This arm joins the right end of a pool robot's handle bar to the hull. Positions are in mm from the robot's centre: out to the right, back, and up from the floor.

- Bar: a tube of 28 outside and 24 bore, lying across the robot, 176.5 back and 211.5 up. It ends 119 out. The arm holds the tube's end and takes a round cap of 23 on its outer side.
- Hull: a rail about 32 wide, its crown about 216 up at the joint, which the arm continues flush. The joint slants from 7.5 back and 213.5 up to 43 back and 192 up, then runs level.
- Two sockets in the rail, 10 wide at their floors: 150 out, 22 back, floor 193 up; and 149 out, 40 back, floor 189 up. A 4.8 x 22 tapping screw comes up through each 2.5 thick floor.
- Load: 130 N upward at the bar, three times that in a jerk.
- Sun and chlorinated water; 30,000 a year.

The pull acts 169 mm behind the arm's front edge, and the rear screw only 32.5 mm behind it. A jerk of 390 N therefore puts up to 390 x 169 / 32.5 = 2.0 kN on that screw. So each boss is 9.6 mm thick and cored deep enough for 19.5 mm of thread, which I estimate to hold 2.8 kN; a pull test must confirm it.

The arm is injection moulded in ASA, which stands the sun. A solid arm would sink and cool slowly, so it is a channel with 3 mm walls, open below, with two cross ribs between the screws and the bar.

At the bar a spigot 14 mm long fits the tube's bore and is glued; a shoulder of 28 mm meets the tube flush. A 21 mm eye runs right through the spigot. It keeps the wall there thin and takes the plug of the cap, whose rim sits in a shallow recess.

The model, in build123d:

```python
"""Right handle arm. x runs to the robot's left, y back and z up from the floor; the left arm is built first, then mirrored to negative x."""

import math
from functools import cache
from build123d import *

WALL = 3
DRAFT = 1
LEAST_DRAFT = 0.6
RUN = 0.2
PILOT_D = 2.85
ARM_ROWS = [(-150, 143, 155, 147, 152, 158, 163, 172), (-115, 145, 162, 150, 157, 163, 168, 189), (-70, 141, 167, 151, 160, 168, 173, 202),
            (-20, 137, 170, 149, 159, 171, 176, 212), (40, 133, 170, 143, 153, 171, 176, 221), (90, 131, 158, 136, 147, 188, 193, 225),
            (135, 125, 144, 128, 140, 195, 204, 227), (166, 120, 137, 122, 136, 196, 211, 227), (183, 120, 137, 121, 136, 197, 211.5, 226),
            (190.5, 120, 136, 121, 135, 205, 211.5, 218), (191.5, 121, 135, 122, 134, 210, 211.5, 213)]
ARM_SEAM = [(7, 240), (7.5, 213.5), (43, 192)]  # y, z
ARM_RIBS_Y = (80, 120)
ARM_SCREWS = [(150, 22, 193, 214.5), (149, 40, 189, 216.5)]  # x, y, foot of the boss and end of its hole
ARM_BOSS_D = 9.6
ARM_PILOT_D = 3.9
BAR_Y, BAR_Z, BAR_D, BAR_WALL, BAR_X, SPIGOT_L, EYE_D = 176.5, 211.5, 28, 2, 119, 14, 21
CAP_D = 23
CAP_X = 134


def lean(height, draft=DRAFT):
    return abs(height) * math.tan(math.radians(draft))


def pin(d, z0, z1, at=(0, 0), draft=DRAFT):
    """A round boss or core pin, d across at z0, that narrows toward z1 (widens, if draft is negative)."""
    plane = Plane((*at, z0), z_dir=(0, 0, math.copysign(1, z1 - z0)))
    if not draft:
        return Solid.make_cylinder(d / 2, abs(z1 - z0), plane)
    return Solid.make_cone(d / 2, d / 2 - lean(z1 - z0, draft), abs(z1 - z0), plane)


def pilot(mouth, end, at=(0, 0), d=PILOT_D):
    """The cored hole for a tapping screw."""
    return pin(d, mouth + math.copysign(0.5, mouth - end), end, at, LEAST_DRAFT)


def outline(corners, z=0):
    """A flat face through corners (x, y) or (x, y, radius)."""
    face = Face(Wire.make_polygon([(*c[:2], z) for c in corners]))
    for c in corners:
        if len(c) > 2 and c[2] > 0:
            face = face.fillet_2d(c[2], [face.vertices().sort_by_distance((*c[:2], z))[0]])
    return face


def turned(corners, start=0, span=360):
    """A profile of (r, z) or (r, z, radius), turned about z."""
    return Solid.revolve(Plane.XZ * outline(corners), span, Axis.Z).rotate(Axis.Z, start)


def along_x(corners, x0, x1):
    return Solid.extrude(Plane.YZ.offset(x0) * outline(corners), (x1 - x0, 0, 0))


def cut(*shapes):
    add(list(shapes), mode=Mode.SUBTRACT)


def neighbours(points):
    return zip([points[-1], *points], points, [*points[1:], points[0]])


def heading(a, b, c):
    return ((b - a).normalized() + (c - b).normalized()).normalized()


def grown(points, by):
    """A flat anticlockwise ring of points, moved outward."""
    return [b + heading(a, b, c).cross(Vector(0, 0, by)) / heading(a, b, c).dot((c - b).normalized()) for a, b, c in neighbours(points)]


def spans(points, closed):
    """The Bezier points of each span of the cubic B-spline that these points control. It never overshoots them; an open one starts and ends on them."""
    points = [points[-1], *points, *points[:2]] if closed else [points[0] * 2 - points[1], *points, points[-1] * 2 - points[-2]]
    return [[(a + b * 4 + c) / 6, (b * 2 + c) / 3, (b + c * 2) / 3, (b + c * 4 + d) / 6] for a, b, c, d in zip(points, points[1:], points[2:], points[3:])]


def patches(rings):
    """The 4 x 4 Bezier points of each patch, strip by strip round the rings."""
    return [[[list(row) for row in zip(*patch)] for patch in zip(*[spans(list(column), False) for column in zip(*strip)])]
            for strip in zip(*[spans(ring, True) for ring in rings])]


def smooth_body(rings):
    """The smooth solid that these rings of points control; the first and the last ring are flat."""
    faces = [Face.make_bezier_surface(patch) for strip in patches(rings) for patch in strip]
    ends = [Face(Wire([Edge.make_bezier(*span) for span in spans(ring, True)])) for ring in (rings[0], rings[-1])]
    return Solid(Shell(faces + ends)).fix()


@cache
def rail(wall=0):
    """The left rail and the handle arm that continues it, or the channel inside them, which is open below."""
    rings = []
    for y, inner, outer, crest_in, crest_out, low, wide, top in ARM_ROWS[:-2] if wall else ARM_ROWS:
        flare, low = (-0.4, low - 5 * wall) if wall else (0.06 * (wide - low), low)
        shoulder = wide + 0.7 * (top - wide)
        corners = [(inner + flare, low), (inner + flare + 5, low), (outer - flare - 5, low), (outer - flare, low), (outer, wide),
                   (outer + 0.7 * (crest_out - outer), shoulder), (crest_out, top), ((crest_in + crest_out) / 2, top + 0.3), (crest_in, top),
                   (inner + 0.7 * (crest_in - inner), shoulder), (inner, wide)]
        rings.append([Vector(p.X, y, p.Y) for p in grown([Vector(*c) for c in corners], -wall)])
    return smooth_body(rings)


def on_bar(shape):
    return Plane.YZ * Pos(BAR_Y, BAR_Z) * shape


def behind_seam():
    (y0, z0), (y1, z1), (y2, z2) = ARM_SEAM
    return along_x([(y0 + 0.2, z0), (y1 + 0.2, z1 + 0.2), (y2, z2 + 0.2), (200, z2 + 0.2), (200, z0)], 100, 200)


def arm_channel(wall):
    """The arm's hollow, which ends at the eye and runs on under it."""
    r = EYE_D / 2 + wall * 0.65
    reach = along_x([(-20, 150), (BAR_Y + 1, 150), (BAR_Y, BAR_Z), (BAR_Y - r - 0.1, BAR_Z), (BAR_Y - r - 0.6, 240), (-20, 240)], 100, 200)
    return rail(wall) & (reach - on_bar(pin(2 * r + 0.3, 100, 200, draft=0)))


def eye_pocket(over=0):
    """Cores out the corner above the eye, behind the bar's end."""
    r0, r1, taper = BAR_D / 2 - BAR_WALL + 0.1 - over, BAR_D / 2 + 0.2 + over, lean(CAP_X - BAR_X, LEAST_DRAFT)
    return on_bar(turned([(r0, BAR_X - 1), (r1, BAR_X - 1), (r1 - taper, CAP_X - 1 + over), (r0 + taper, CAP_X - 1 + over)], 114 - 4 * over, 30 + 8 * over))


@cache
def make_left_handle_arm():
    bore = BAR_D - 2 * BAR_WALL - 0.04
    inner = [pin(ARM_BOSS_D, z, 224, (x, y), -LEAST_DRAFT) for x, y, z, _ in ARM_SCREWS]
    ribs = [along_x([(y - 0.6, 200), (y + 0.6, 200), (y + 1, 230), (y - 1, 230)], 110, 180) for y in ARM_RIBS_Y]
    with BuildPart() as arm:
        add(rail() & behind_seam())
        cut(arm_channel(WALL))
        add([feature & rail(WALL / 2) for feature in inner + ribs])
        add([on_bar(pin(BAR_D, BAR_X, BAR_X + 5, draft=0)), on_bar(pin(bore, BAR_X + 1, BAR_X - SPIGOT_L, draft=LEAST_DRAFT))])
        cut(on_bar(pin(EYE_D, CAP_X + 1, BAR_X - SPIGOT_L - 1, draft=LEAST_DRAFT)), on_bar(pin(CAP_D + 2 * RUN, CAP_X, CAP_X + 8, draft=-DRAFT)))
        cut(eye_pocket())
        cut(*[pilot(z, end, (x, y), ARM_PILOT_D) for x, y, z, end in ARM_SCREWS])
    return arm.part


with BuildPart() as arm:
    add(mirror(make_left_handle_arm(), Plane.YZ, mode=Mode.PRIVATE))

result = arm.part
```
